The middle of our drone's pod is two half shells of 1 mm polycarbonate that meet edge to edge on a horizontal parting. We need something inside that lines the edges up and gives the glue a surface to hold, one to each side of the pod.

Take the pod's middle as x 0 and the parting as z 0. Outside, the shells are 85 mm from the centre line at x 0 and 83 at x ±200, and both halves lean inward by 2 degrees from the parting. End frames have their inner faces at x ±197. Three thinner frames, at x -100, 0 and 125, can be notched up to 10 mm above and below the parting.

The frames carry the pod's weight, so the seam sees only air loads and handling. 300 a year.

A butt joint between 1 mm edges has almost no glue area, so I lap it from inside: a strip 14 mm high gives each shell 7 mm.

The strip has to follow a wall that bows by nearly 2 mm over its length and leans away from the parting both ways. Sintered PA12 takes that shape without a tool. The outside is a shallow ridge, highest at the parting, and stands 0.18 mm off the shells for glue. The inside is flat across its height, which leaves 1.3 mm at the edges and about 1.6 in the middle.

It is 393 mm long and so ends 0.5 short of each end frame. It passes the three thin frames in one piece, through their notches. Above and below the parting it is the same, so one shape, turned over, serves the other side.

CAD program (CadQuery, mm):

```python
"""Waist strip."""

import math
import cadquery as cq

POD_WALL = 1.0
SKIN_GAP = 0.18  # glue line between a skin and what is bonded to it
STRIP_T = 1.3
WAIST_STRIP = 7
DRAFT = 2
THICK_PLY = 6
PLAY = 0.3  # play a side where pieces slide in use
LEAD_IN = 0.5
POD_MID, POD_NOSE, POD_TAIL = 200, 182, 272  # half the middle shell's length, the covers' lengths
POD_W, POD_FLAT, POD_DEPTH, POD_H, POD_CROWN, POD_FULL = 85, 51, 80, 98, 2, 2.3  # half width, half the flat belly, below and above the parting


def straight(rows, at):
    """The row at a station, on straight lines between the rows."""
    k = min(max(sum(r[0] <= at for r in rows) - 1, 0), len(rows) - 2)
    t = (at - rows[k][0]) / (rows[k + 1][0] - rows[k][0])
    return [a + t * (b - a) for a, b in zip(rows[k], rows[k + 1])]


def spaced(curve, start, end, count):
    """Stations at even steps along a curve: a loft through uneven sections bulges."""
    fine = [start + (end - start) * (1 - math.cos(math.pi * k / 600)) / 2 for k in range(601)]
    run, points = [0], [curve(v) for v in fine]
    for a, b in zip(points, points[1:]):
        run.append(run[-1] + math.dist(a, b))
    return [straight(list(zip(run, fine)), run[-1] * k / (count - 1))[1] for k in range(count)]


def pod_row(x, wall=0.0, end=0):
    """Half width, half flat, depth and height of the pod at x; end -1 closes it to the nose, 1 to the tail. The covers are PLAY larger, to slide on their frames."""
    past, crown, inset = max(x * end - POD_MID, 0), POD_CROWN * (x / POD_MID) ** 2, wall - PLAY * abs(end)
    share = max(1 - (past / (POD_NOSE - wall)) ** 2, 0) ** 0.5 if end < 0 else max(1 - (past / (POD_TAIL - 1.5 * wall)) ** 2.1, 0) ** 0.82
    return share * (POD_W - crown - inset), share ** 1.3 * POD_FLAT, share * (POD_DEPTH - inset), share * (POD_H - crown - inset)


def waist(x, end=0):
    """y of a joining strip's outside at the parting and at its edges, and of its inside."""
    def widths(u):
        half, flat, depth, high = pod_row(u, POD_WALL + SKIN_GAP, end)
        drawn = half - math.tan(math.radians(DRAFT)) * WAIST_STRIP
        return half, min(a + (drawn - a) * (1 - (WAIST_STRIP / h) ** POD_FULL) ** (1 / POD_FULL) for a, h in ((0, high), (flat, depth)))
    return *widths(x), widths(x)[1] - STRIP_T * math.hypot(1, widths(x + 0.5)[1] - widths(x - 0.5)[1])


def waist_strip(end, start, stop):
    """Laps the pod's parting to starboard; turned over, it serves to port."""
    wires = []
    for x in spaced(lambda v: (v, waist(v, end)[0]), start, stop, 9):
        middle, edge, inside = waist(x, end)
        points = [(x, middle, 0), *[(x, y, s * WAIST_STRIP) for y, s in ((edge, 1), (inside, 1), (inside, -1), (edge, -1))]]
        wires.append(cq.Wire.makePolygon([cq.Vector(*p) for p in points], close=True))
    return cq.Workplane(obj=cq.Solid.makeLoft(wires))


reach = POD_MID - THICK_PLY / 2 - LEAD_IN

result = waist_strip(0, -reach, reach)
```
